- The moving part of a small check valve for pure process gas and nitrogen; with a stiffer spring the same part serves as a relief valve.
- Datum: the body's inlet end, z along the flow.
- Body: 10 mm bore, closed by a 90° cone from 4.3 diameter at z 7 to the full bore at z 9.85.
- It may open by 1 mm, then meets a flat face at z 19.8.
- Spring: 6.6 outside, 8.5 long when shut, from this part to z 21. Force 0.4 N or 34 N.
- Seal: an O-ring 4 x 1.5, which fast flow must not pull off.
- Flow should be as free as in a 4.3 mm bore.
- Back pressure: 14.7 MPa if a valve beyond leaks.
- 1,800 a year.

Gas has to pass a poppet that is also guided, so I start from 9 mm hexagon bar in 316L. The corners are turned to 9.92 and slide in the 10 mm bore; the flats stay clear. It is turned, cross drilled and electropolished.

The O-ring lies in a groove of 4 mm root behind a 5 mm lip, so it is stretched by a quarter to go on and is held against the flow. Behind it a metal cone meets the seat and limits the squeeze. Back pressure of 14.7 MPa on the ring's 34 mm² is 500 N, about 125 MPa on that narrow cone.

Once open, gas runs round an 8.6 mm neck and through two 3 mm cross holes, at right angles to each other, into the hollow middle. Their four mouths give 28 mm², against 14.5 in the line. The spring stands on a ledge inside, at z 12.5. The holes break the ledge at four places, and about half of its round still carries the spring. The top ends at z 18.3, which sets the lift at 1.5 mm.

The brief's 1 mm is too small for the flow. The first 0.46 mm only takes the squeeze off the O-ring, and the rest would leave a gap of 0.38 mm round it: 8.2 mm², little over half of the line's 14.5. A lift of 1.5 mm opens over 15 mm² past nose and ring. To pass 14.5 mm² at 1 mm, the ring could keep only 0.05 mm of squeeze, too little to seal. I therefore go by the flow, 0.5 mm over the brief's lift, and ask the lead engineer to raise that to 1.5 mm. The open valve then presses the spring to 7 mm instead of 7.5, which I ask the spring's designer to allow for.

The way into a single cross hole would be too tight as well. The neck stands only 0.7 mm off the bore, and above z 12 the hexagon all but closes that gap. Gas thus enters over 5.7 mm of each mouth's rim, which is 8 mm² for two mouths. Hence the second hole, at the same height: four mouths let in 16 mm². It comes out at two of the hexagon's corners, which therefore guide only from z 13 up.

The part in OpenSCAD (millimetres):

```openscad
// Check poppet. Hexagon bar, guided on its turned corners. The O-ring is stretched over the lip on its nose; the cone behind it is the stop, and the neck feeds the windows.

$fn = 96;
eps = 0.01;

PASSAGE = 4.3;
RUNNING = 0.08;
CHECK_RIM = 19;
CHECK_LAND = [12, 12.8, 0.3];
CHECK_GASKET = 0.5;
CHECK_BORE = 10;
CHECK_SEAT = 7;
CHECK_WELL = 7;
CHECK_LIFT = 1.5;  // 1 would open only 8.2 mm2 round the O-ring
CHECK_FACE = CHECK_RIM + CHECK_GASKET;
DISC_FLATS = 9;
DISC_FLOOR = 12.5;
DISC_WINDOW = [3, 11.5];
DISC_RING = [4, 1.5];
DISC_NOSE = 6.8;
DISC_LIP = 5;
DISC_GROOVE = [7.4, 9];
DISC_HOLLOW = 9.8;
DISC_NECK = [8.6, 12];

lip = DISC_GROOVE[0];
shoulder = DISC_GROOVE[1];
window = DISC_WINDOW[0];
high = DISC_WINDOW[1];
top = CHECK_FACE + CHECK_LAND[2] - CHECK_LIFT;
root = DISC_RING[0] / 2;
guide = CHECK_BORE - RUNNING;
neck = DISC_NECK[0];
neck_top = DISC_NECK[1];

// (radius, z) on the seat's cone.
function on_check_seat(d) = [d / 2, CHECK_SEAT + (d - PASSAGE) / 2];

module drill(d, z0, z1) {
    translate([0, 0, z0])
        cylinder(d = d, h = z1 - z0);
}

module hexagon(flats, z0, z1) {
    translate([0, 0, z0])
        cylinder(r = flats / 2 / cos(30), h = z1 - z0, $fn = 6);
}

module poppet() {
    difference() {
        intersection() {
            rotate_extrude()
                polygon([
                    [0, DISC_NOSE],
                    [DISC_LIP / 2 - lip + DISC_NOSE, DISC_NOSE],
                    [DISC_LIP / 2, lip],
                    [root, lip],
                    [root, shoulder],
                    [PASSAGE / 2 + shoulder - CHECK_SEAT, shoulder],
                    on_check_seat(neck),
                    [neck / 2, neck_top],
                    [guide / 2, neck_top],
                    [guide / 2, top],
                    [0, top]
                ]);
            hexagon(DISC_FLATS, DISC_NOSE - eps, top + eps);
        }
        drill(PASSAGE, DISC_HOLLOW, DISC_FLOOR + eps);
        drill(CHECK_WELL, DISC_FLOOR, top + eps);
        // Two cross holes: the gap round the neck feeds each mouth with only 4 mm2.
        for (turn = [0, 90])
            translate([0, 0, high])
                rotate([90, 0, turn])
                    drill(window, -CHECK_BORE, CHECK_BORE);
    }
}

poppet();
```
